A workshop compressor stores air in two lying receivers, and the front one needs its cylindrical body. Two dished ends close it; their rims are 363.6 mm outside, enter 14 mm and are welded. Each end adds 8 L and stands 117 mm out from the shell's edge. The receiver must hold at least 90 L and stay under 1,050 mm over both ends. Measured along the axis from mid-length, three threaded sockets are welded in: a 17.8 mm tail at −325 mm, straight down; another at −133 mm, straight up; and a 24.8 mm tail at −300 mm, 21° from upright towards the front. Feet and a deck support are welded to the outside. The safety valve lifts at 11 bar, the water test is at 16.5 bar, and condensate collects inside. We build 400 a year.

The rims fix the inside diameter: 364 mm leaves 0.2 mm a side, enough to push the ends in and still centre them for welding. That bore holds 10.4 L per 100 mm. A length of 726 mm gives 75.5 L, and about 91 L with the ends, at 960 mm overall.

I take 3 mm S235 sheet, which welds readily. Hoop stress is 1.1 × 364 / (2 × 3) = 67 MPa at 11 bar and 100 MPa in the water test, against a yield of 235.

The blank is laser cut with its three holes, rolled, and closed by one lengthwise weld. The holes are small, so they hardly disturb the rolling. They measure 18 and 25 mm, which gives the socket tails 0.1 mm a side. The drain hole lies at the very bottom, so that condensate runs to it.

The model, in OpenSCAD:

```openscad
// Front shell.

$fn = 96;

TANK_D = 370;
TANK_T = 3;
SHELL_L = 726;
LARGE_SOCKET = 25;  // hole in the wall
SMALL_SOCKET = 18;
INLET_X = -300;
INLET_TILT = 21;
STAND_X = -133;
DRAIN_X = -325;
eps = 0.01;

// A round bar from the tank's axis out through the wall, tilted from +z about x.
module bar(d, x, tilt = 0) {
    translate([x, 0, 0])
        rotate([tilt, 0, 0])
            cylinder(d = d, h = TANK_D);
}

module shell() {
    rotate([0, 90, 0])
        difference() {
            cylinder(d = TANK_D, h = SHELL_L, center = true, $fn = 360);
            cylinder(d = TANK_D - 2 * TANK_T, h = SHELL_L + 2 * eps, center = true, $fn = 360);
        }
}

difference() {
    shell();
    bar(SMALL_SOCKET, DRAIN_X, 180);
    bar(SMALL_SOCKET, STAND_X);
    bar(LARGE_SOCKET, INLET_X, INLET_TILT);
}
```
